We need a beam for the body frame of a hanging satellite exhibit. Four of them stiffen the thin deck that carries the antennas, and a fifth ties the frame's sides together at mid-height. Each fits between two parallel aluminium members, 30 mm square, whose facing sides are 1038 mm apart. It may not stand higher than those members, as the deck lies flush across all of them. Measured from mid-length, the deck has 4.5 mm holes over the beam at 90 and 320 mm to each side. The worst load is a 50 N knock on an antenna 1.1 m below the deck, so 55 N m, which one beam might take alone. Indoors. The total hanging mass is tight. Ten a year.

The beam has to match 30 mm members and stay light, so I use the same kind of section: 6063-T6 square tube, 30 × 30 × 2 mm, sawn square to 1038 mm. Its ends butt on the side members and are TIG welded. The tube has no holes yet at that stage, so I leave 5 mm of one end's seam open, halfway up a side face where bending hardly loads it. Otherwise the hot air would blow through the last of the bead.

The section modulus is 1960 mm³, so the full 55 N m gives 28 MPa. That leaves room for the softening beside the welds.

One face has four 3.4 mm pilot holes, at 90 and 320 mm each side of the middle, for ST4.2 tapping screws. They pass one wall only. I drill them after welding, because the heat moves the frame and the holes must meet the deck. The tie at mid-height is sawn to the same drawing, which saves a second one; nothing is screwed to it, so I leave its holes undrilled.

The part in build123d (millimetres):

```python
"""Cross beam."""

from build123d import *

BODY_W = 1100
WALL_T = 1
TUBE = 30
TUBE_WALL = 2
POST_X = BODY_W / 2 - WALL_T - TUBE / 2
CROSS_L = 2 * POST_X - TUBE
DECK_SCREWS = (-320, -90, 90, 320)
PILOT = 3.4  # for ST4.2 tapping screws
X = Vector(1, 0, 0)
UP = (Align.CENTER, Align.CENTER, Align.MIN)


def rod(start, way, d, length, mode=Mode.ADD):
    with Locations(Plane(start, z_dir=way)):
        Cylinder(d / 2, length, align=UP, mode=mode)


def bore(start, way, d, depth):
    rod(start, way, d, depth, Mode.SUBTRACT)


def box_tube(w, h, wall, start, end):
    with BuildSketch() as sketch:
        Rectangle(w, h)
        Rectangle(w - 2 * wall, h - 2 * wall, mode=Mode.SUBTRACT)
    extrude(Plane.XY.offset(start) * sketch.sketch, end - start)


length = CROSS_L
pilots = DECK_SCREWS

with BuildPart() as beam:
    box_tube(TUBE, TUBE, TUBE_WALL, -length / 2, length / 2)
    for z in pilots:
        bore((TUBE / 2, 0, z), -X, PILOT, TUBE_WALL)

result = beam.part
```
